A touchscreen sits behind a window in the ABS dome of a hotel robot. It is drawn up from inside by a metal plate across its back. We need the supports, one above and one below the screen, that hold this plate to the dome. Measure from the dome's flat inner face round the window. The flat ends 82 above the screen's centre and 81 below it; from there the dome curves away from the screen's side.

- The screen is 144 high, 226 wide and 28 thick, and weighs 1 kg.
- A soft foam seal between screen and dome, 6 wide along the screen's edge, is 3 thick when free. It must end up at 2 all round, whoever tightens the screws.
- The plate has M4 clearance holes, 70 apart along each support. The two rows are 157 apart and centred on the screen.
- The dome is painted outside, and no fixing may show there.
- Guests press the screen with up to 100 N.
- The screen will be changed several times in the robot's life.
- 200 supports a year.

No fixing may show outside, so the rail is bonded to the dome. ABS on ABS makes a sound joint, and a plain sawn strip is all the shape that is needed.

Its height does the real work. At 30 mm it equals the screen's 28 mm plus the seal's 2 mm. The plate comes to rest on the rails when the foam is squeezed just right, and tightening further changes nothing.

The rail is 12 mm wide. With its middle 78.5 mm from the screen's centre, it stands 0.5 mm clear of the screen's edge and so locates it as well. The outer 2.5 mm of the upper rail and 3.5 mm of the lower one lie past the dome's flat face, so at 200 mm length the two rails offer 3,600 mm² for adhesive. The squeezed foam pulls on it all the time: 4,300 mm² at about 0.05 MPa make some 215 N. Even if half of the joint holds, this and a push of 100 N mean only 0.18 MPa.

Two 5 mm holes, 10 mm deep and 70 mm apart, take threaded M4 inserts. Screws cut straight into ABS would wear out after a few changes of the screen.

The model, in FreeCAD:

```python
"""Screen rail. Bonded inside the dome, above and below the window; its height sets the squeeze of the seal. z = 0 takes the plate."""

import FreeCAD as App
import Part
from FreeCAD import Vector

SCREEN_T = 28
SEAL_FITTED = 2
SCREEN_RAIL, SCREEN_SCREWS = (200, 12, SEAL_FITTED + SCREEN_T), (70, 157)
SIDES = (-1, 1)

length, width, height = SCREEN_RAIL
rail = Part.makeBox(length, width, height, Vector(-length / 2, -width / 2, 0))
for i in SIDES:
    x = i * SCREEN_SCREWS[0] / 2
    rail = rail.cut(Part.makeCylinder(2.5, 10, Vector(x, 0, 0)))
    rail = rail.cut(Part.makeCone(2.5, 0, 1.5, Vector(x, 0, 10)))

result = rail
Part.show(result)
```
